A thin strut braces the tail boom of an unmanned helicopter. Near its middle it needs a tie to the equipment tray on the boom, and the tail control rod passing there needs a guide.

Origin on the boom's axis; x outward, y aft, z up, in mm.

- The tray offers a round face, 10 across, at x = 20, y = z = 0, piloted for a 2.9 tapping screw.
- The strut, an 8 mm tube, passes (53.3, 0, −108.2). Going aft it rises 13.6 degrees and runs 4.3 degrees inward. The tie may be slid on before the strut's end pieces.
- The control rod, 5 across, runs nearly fore and aft through (35.3, 0, −27). It moves lengthwise, pushes up to 100 N, and must not bow by more than about 1 mm here.
- Sideways load at the strut: 5 N.
- Weather and vibration.

One per helicopter, 30 a year.

Three axes at odd angles have to meet in one light piece. Sintering it from nylon powder, PA12, needs no fixture for any of them.

At the tray a flat tab, 3.5 mm thick and 10 mm wide, takes one screw through a 3.2 mm hole. From it a round bar of 7 mm runs 104 mm down to the strut. Five newtons across its end bend the tab most, just below the tray's round face: 5 × 103 = 0.52 N m on 20 mm³, or 25 MPa.

The bar ends in a sleeve 22 mm long and 14 mm across, set along the strut's own direction. Its bore of 8.2 mm slides over the tube and leaves room for adhesive.

The guide is a ring 7.2 mm long on the bar, with a 7 mm hole. The rod has 1 mm of play all round, so it slides freely but can't bow further. The ring's outside is shifted 1.5 mm inward to merge with the bar, and its thinnest wall is still 2.5 mm.

CAD program (CadQuery, mm):

```python
"""Stay left."""

import cadquery as cq

SHEET, FRAME_HALF, FLOOR_Z = 2, 30, 307
LEVER_T = 6
SERVO_TAB = 2.5
SERVO_X = FRAME_HALF + SHEET + SERVO_TAB
HORN_FACE = 13
TAIL_SERVO = (156, 451, 1)
BALL_NECK = 4
BOOM_Z = 490
TAIL_Y = 1120
CASE_HALF = 16
SLIDER_X = 27
CRANK_ARMS = (22, 24)
ROD_GUIDE = 7
PUSHROD_Z = BOOM_Z - CASE_HALF - 1 - LEVER_T - BALL_NECK
TAILPLANE_Y = 890
STRUT_D = 8
STRUT_TOP = (22, TAILPLANE_Y, 484)
STRUT_FOOT = (78, 138, FLOOR_Z - 6)
TONGUE = 3.5
TRAY_Y = 470
STAY_X = 20


def boss(origin, normal, d, height):
    return cq.Workplane(cq.Plane(origin=origin, normal=normal)).circle(d / 2).extrude(height)


LEFT, AFT = cq.Vector(1, 0, 0), cq.Vector(0, 1, 0)

PUSHROD = (
    cq.Vector(SERVO_X + HORN_FACE + BALL_NECK, TAIL_SERVO[0], PUSHROD_Z),
    cq.Vector(SLIDER_X - CRANK_ARMS[1], TAIL_Y - CRANK_ARMS[0], PUSHROD_Z),
)


def at_station(line, y):
    a, b = line
    return a + (b - a) * ((y - a.y) / (b.y - a.y))


def stay():
    """From the tray's boss down to a sleeve on the strut."""
    origin = cq.Vector(0, TRAY_Y, BOOM_Z)
    foot, head = cq.Vector(*STRUT_FOOT), cq.Vector(*STRUT_TOP)
    along = (head - foot).normalized()
    low = at_station((foot, head), TRAY_Y) - origin
    top = cq.Vector(STAY_X + 3.6, 0, -8)
    return (
        cq.Workplane("YZ", origin=(STAY_X, 0, 0))
        .center(0, -4.5)
        .rect(10, 19)
        .extrude(TONGUE)
        .edges("|X")
        .fillet(4)
        .union(boss(top, low - top, 7, (low - top).Length))
        .union(boss(low - along * 11, along, 14, 22))
        .cut(boss(low - along * 12, along, STRUT_D + 0.2, 24))
        .cut(boss(cq.Vector(STAY_X, 0, 0), LEFT, 3.2, TONGUE))
    )


eye = at_station(PUSHROD, TRAY_Y) - cq.Vector(0, TRAY_Y, BOOM_Z)
left = (
    stay()
    .union(boss(eye - AFT * 3.6 - LEFT * 1.5, AFT, 15, 7.2))
    .cut(boss(eye - AFT * 6, AFT, ROD_GUIDE, 12))
)

result = left
```
